The input member of a 5:1 planetary gearbox takes a motor's plain shaft and drives three 27-tooth planets (module 0.9, 20 degrees, shift -0.2) that stand 20.25 mm from the axis round an 18-tooth sun. From the toothed end, z = 0, the planets reach from z = 0.65 to 20.65, and a carrier with a 19.5 mm bore surrounds everything up to z = 34.8. One bearing of 25 mm bore lies from z = 39.5 to 48.5; it has clearance, so that the planets can centre the sun. The motor's face is at z = 73, and its shaft, up to 19 mm across, reaches in up to 32 mm. A clamp ring of 22 mm bore squeezes the end from z = 54.5 to 68.5, with a set screw at z = 61.5 to locate it; a 1 mm sleeve rim needs the last millimetre. Torque is 22.4 N m, 36 at the peak, at up to 7,000 rpm. 2,000 a year.

Teeth and hub are one piece of 16MnCr5, so no coupling adds play or length. The teeth are hobbed, 21.5 mm wide to cover the planets, and shifted out by 0.2 modules, which thickens the smallest gear's teeth. The 12 mm neck behind them lies under the 14.3 mm roots, so the hob runs out freely; 36 N m twists it with 106 MPa.

Only the toothed end is carburised and quenched. The clamped end has to flex, so it stays soft: 22 mm outside, 19 mm inside, with a 1.5 mm slit across both sides for 16.5 mm. A 4.2 mm hole takes the set screw's tip and keeps the ring's slit in line.

The motor's bore ends 33 mm from the motor's face, 1 mm more than the longest shaft. It is blind, so grease can't reach the motor through it. A shoulder behind the bearing and a circlip groove ahead of it hold the hub. Journal and bore are ground in one holding on the tooth flanks.

The model, in CadQuery:

```python
"""Sun gear. Pinion, neck and input hub in one piece. z = 0 is the toothed end, chamfered to find its way between the planets.

It hangs in one bearing with play, so the planets centre it. The thin, slit end closes on the motor's shaft."""

import math
import cadquery as cq

BODY_L = 60  # from the gearbox's output mounting face, where stations (names that end in _AT) start, to its motor adapter; the toothed end lies at GEAR_AT
ADAPTER_L = 35.5
MOTOR_AT = BODY_L + ADAPTER_L
EDGE = 0.3  # broken edges
LEAD = 0.5  # lead-in of seats and bores
ROOT = 0.5  # radius at the foot of a shoulder
SNUG = 0.01
BEARING_BORE = 25
INPUT_BEARING_W = 9  # 6905-2RS C4; its seats leave it 0.03 of clearance, and 0.017 at -25 C
SHOULDER_D = 28.5  # bears on an inner ring only
RELIEF_D = 24.6  # the grinding wheel's run-out at a bearing shoulder
CLIP_GROOVE = 23.9
CLIP_SLOT = 1.3
MODULE, PRESSURE_ANGLE = 0.9, 20
SUN_TEETH = 18
PLANET_TEETH = 27
RING_TEETH = SUN_TEETH + 2 * PLANET_TEETH
SHIFT = {SUN_TEETH: 0.2, PLANET_TEETH: -0.2, RING_TEETH: -0.2}  # profile shift, outward, in modules
THINNING = 0.015  # off each tooth, at the pitch circle
GEAR_W = 21.5
GEAR_AT = 22.5
INPUT_BEARING_AT = 62
CLIP_LAND = 1.7
HUB_AT = INPUT_BEARING_AT - CLIP_SLOT - CLIP_LAND
NECK_D, NECK_R = 12, 1  # the neck lies under the roots, so the hob runs out
HUB_BORE, SHAFT_ROOM = 19, 33  # from the motor face; a NEMA 34 shaft is 31.75 long
HUB_JOURNAL_D = BEARING_BORE  # js5: it carries little load, and the bearing keeps its clearance
HUB_SHOULDER_L, HUB_STOP_D, HUB_END_D = 2, 24, 22
SLIT_W, HUB_SLIT_L = 1.5, 16.5
CLAMP_END = MOTOR_AT - 4.5  # nothing that turns reaches into the motor's pilot recess
CLAMP_W = 14
SET_HOLE = 4.2
CLAMP_AT = CLAMP_END - CLAMP_W
CLAMP_SCREW_AT = CLAMP_AT + CLAMP_W / 2
SLEEVE_RIM_T = 1
HUB_END = CLAMP_END - SLEEVE_RIM_T


def half_section(*steps):
    """Half section of a turned piece, from (diameter, z) corners."""
    return cq.Workplane("XZ").polyline([(d / 2, z) for d, z in steps]).close()


def rims(body, *corners):
    """The round edges of a turned piece at these (diameter, z) corners."""
    return body.edges("%CIRCLE").filter(
        lambda e: any(abs(2 * e.radius() - d) < 1e-3 and (e.Center() - cq.Vector(0, 0, z)).Length < 1e-3 for d, z in corners)
    )


def journal_groove(floor, start):
    """A circlip's groove, or a relief of the same width, in a bearing journal, from z = start."""
    return half_section(
        (floor, start), (SHOULDER_D, start), (SHOULDER_D, start + CLIP_SLOT), (floor, start + CLIP_SLOT)
    ).revolve(360, (0, 0), (0, 1))


def polar(r, degrees):
    return r * math.cos(math.radians(degrees)), r * math.sin(math.radians(degrees))


def gear_r(teeth, modules):
    """The radius that lies so many modules outside a gear's shifted pitch circle."""
    return MODULE * (teeth / 2 + SHIFT[teeth] + modules)


def tip_d(teeth):
    return 2 * gear_r(teeth, 1)


def flank(teeth, low, high, thinning, points=6):
    """An involute from radius low to high, as (radius, degrees from the middle of the tooth)."""
    alpha = math.radians(PRESSURE_ANGLE)
    base = MODULE * teeth / 2 * math.cos(alpha)
    thickness = MODULE * (math.pi / 2 + 2 * SHIFT[teeth] * math.tan(alpha)) - thinning
    at_base = thickness / (MODULE * teeth) + math.tan(alpha) - alpha
    first, last = (math.sqrt(max((r / base) ** 2 - 1, 0)) for r in (low, high))
    rolls = [first + (last - first) * k / (points - 1) for k in range(points)]
    return [(base * math.hypot(1, t), math.degrees(at_base - t + math.atan(t))) for t in rolls]


def toothed(teeth, trough, low, high, crest, thinning):
    """A toothed outline with a tooth on +x: involute flanks from radius low to high, joined by arcs through trough and crest."""
    side, step = flank(teeth, low, high, thinning), 360 / teeth
    (foot_r, foot), (top_r, top) = side[0], side[-1]
    outline = cq.Workplane("XY").moveTo(*polar(foot_r, -foot))
    for middle in (k * step for k in range(teeth)):
        outline = (
            outline
            .spline([polar(r, middle - a) for r, a in side[1:]], includeCurrent=True)
            .threePointArc(polar(crest, middle), polar(top_r, middle + top))
            .spline([polar(r, middle + a) for r, a in side[-2::-1]], includeCurrent=True)
            .threePointArc(polar(trough, middle + step / 2), polar(foot_r, middle + step - foot))
        )
    return outline.close()


def spur_outline(teeth):
    """What the hob leaves; the turned blank gives the tips."""
    root, beyond = gear_r(teeth, -1.25), gear_r(teeth, 1.1)
    return toothed(teeth, root, root, beyond, beyond, THINNING)


HUB_FROM, HUB_STOP, SUN_L = HUB_AT - GEAR_AT, CLAMP_AT - GEAR_AT, HUB_END - GEAR_AT
HUB_GROOVE = HUB_FROM + CLIP_LAND
HUB_SHOULDER = INPUT_BEARING_AT + INPUT_BEARING_W - GEAR_AT
HUB_WAIST = HUB_SHOULDER + HUB_SHOULDER_L
HUB_FLOOR = MOTOR_AT - SHAFT_ROOM - GEAR_AT
HUB_SEAT_D = HUB_END_D - SNUG

pinion = (
    cq.Workplane("XY")
    .circle(tip_d(SUN_TEETH) / 2)
    .extrude(GEAR_W)
    .faces("<Z")
    .edges()
    .chamfer(LEAD)
    .intersect(spur_outline(SUN_TEETH).extrude(GEAR_W))
)
hub = half_section(
    (0, GEAR_W), (NECK_D, GEAR_W), (NECK_D, HUB_FROM), (HUB_JOURNAL_D, HUB_FROM), (HUB_JOURNAL_D, HUB_SHOULDER),
    (SHOULDER_D, HUB_SHOULDER), (SHOULDER_D, HUB_WAIST), (HUB_STOP_D, HUB_WAIST), (HUB_STOP_D, HUB_STOP), (HUB_SEAT_D, HUB_STOP),
    (HUB_SEAT_D, SUN_L), (HUB_BORE, SUN_L), (HUB_BORE, HUB_FLOOR), (0, HUB_FLOOR),
).revolve(360, (0, 0), (0, 1))

sun = pinion.union(hub)
sun = rims(sun, (HUB_JOURNAL_D, HUB_FROM), (SHOULDER_D, HUB_WAIST), (HUB_SEAT_D, SUN_L), (HUB_BORE, SUN_L)).chamfer(EDGE)
sun = rims(sun, (NECK_D, GEAR_W), (NECK_D, HUB_FROM)).fillet(NECK_R)
sun = rims(sun, (HUB_STOP_D, HUB_WAIST), (HUB_SEAT_D, HUB_STOP), (HUB_BORE, HUB_FLOOR)).fillet(ROOT)
sun = sun.cut(journal_groove(CLIP_GROOVE, HUB_GROOVE))
sun = sun.cut(journal_groove(RELIEF_D, HUB_SHOULDER - CLIP_SLOT))

slit = cq.Workplane("XY", origin=(0, 0, SUN_L)).rect(SLIT_W, SHOULDER_D).extrude(-HUB_SLIT_L)
set_hole = cq.Workplane("YZ", origin=(0, 0, CLAMP_SCREW_AT - GEAR_AT)).circle(SET_HOLE / 2).extrude(SHOULDER_D / 2)

result = sun.cut(slit).cut(set_hole)
```
